An emergency stop button must be in reach behind each front wheel of a driverless tractor. It needs a bracket on the steering head. Measure y rearward from the steering axis and z up from the head's top plate.

- Weld to the top plate, which is free for this from y 100 to 200.
- Button box: centre at (300, 190), facing outward, two M6 screws at y ±45, one cable through the middle.
- A link pin at (154, 85) lies inboard of the bracket. Its M12 bolt must be reached with a socket from outside.
- At one end of its travel the arm's cover comes up beneath. Its top edge then starts at (319, 142) and rises rearward at 30 degrees.
- Someone may hit the button with 300 N.
- Outdoors, 40 a year.

The button faces sideways, so an upright flat plate can carry it directly. It is laser-cut from 9.5 mm S355 and welded on edge to the head, with an 85 mm foot from y 110 to 195. The M6 screws thread into the plate, and a 14 mm hole passes the cable.

From the foot the plate rises and then reaches back to the button. The arm's cover decides the underside. With a square lower corner at (360, 150) the cover would strike it, since its edge is about 165 mm high there. So that corner is cut off along a slope of 29 degrees, nearly parallel to the cover.

A 40 mm hole in line with the pin lets a socket through. It is also the weakest place, with 45 mm of plate left. A 300 N blow acts 105 mm higher and gives 32 Nm, about 46 MPa in bending. The button also stands 146 mm further back, so the blow twists the plate with 44 Nm and adds about 43 MPa of shear in the two short strips beside the hole. Both together are far below yield.

CAD program (OpenSCAD, mm):

```openscad
// Stop bracket, flat about z = 0. Its x is the brief's y less 2060.27, and its y is the brief's z plus 975.

$fn = 96;

T10 = 9.53;
LUG_REACH = 85;
STOP_HOLES = 45;
ARM_PIVOT = [-700, 1040];
ARM_LENGTH = 1380;
ARM_DROOP = 9.7;
TRUNNION = ARM_PIVOT - ARM_LENGTH * [cos(ARM_DROOP), sin(ARM_DROOP)];
STEER_Y = TRUNNION[0];
HEAD_TOP = 975;
HEAD_PLATE = [230, -210, 70, 170, 205];
LEVEL_PIN = [STEER_Y + 154, HEAD_TOP + LUG_REACH];
FRONT_STOP = [-1760, 1165];

eps = 0.01;

y = FRONT_STOP[0];
z = FRONT_STOP[1];
heel = STEER_Y + HEAD_PLATE[4] - 10;

function unit(v) = v / norm(v);

// The points of the arc of radius r at corner p, on the way from a to b.
function bend(a, p, b, r) =
    r == 0 ? [p] :
    let (
        u = unit(p - a),
        v = unit(b - p),
        turn = atan2(cross(u, v), u * v),
        side = sign(turn),
        centre = p - u * r * tan(abs(turn) / 2) + side * r * [-u[1], u[0]],
        heading = atan2(u[1], u[0]),
        steps = ceil($fn * abs(turn) / 360)
    )
    [for (i = [0:steps])
        let (t = heading + turn * i / steps)
        centre + side * r * [sin(t), -cos(t)]];

// The face inside corners [u, v, radius].
module outline(corners) {
    n = len(corners);
    flat = [for (c = corners) [c[0], c[1]]];
    polygon([for (k = [0:n - 1])
        each bend(flat[(k + n - 1) % n], flat[k], flat[(k + 1) % n], corners[k][2])]);
}

// Round holes through the plate.
module pierce(d, points) {
    for (p = points)
        translate(p)
            cylinder(d = d, h = T10 + 2 * eps, center = true);
}

difference() {
    linear_extrude(height = T10, center = true)
        outline([
            [heel - 85, HEAD_TOP, 0],
            [heel, HEAD_TOP, 0],
            [heel, 1080, 30],
            [y - 40, z - 40, 30],
            [y + 10, z - 40, 30],
            [y + 60, z - 12, 12],
            [y + 60, z + 35, 12],
            [heel - 35, z + 35, 30],
            [heel - 85, 1090, 60]
        ]);
    pierce(40, [LEVEL_PIN]);  // for the spanner on the pin's bolt
    pierce(6, [for (way = [-1, 1]) [y + way * STOP_HOLES, z]]);
    pierce(14, [FRONT_STOP]);
}
```
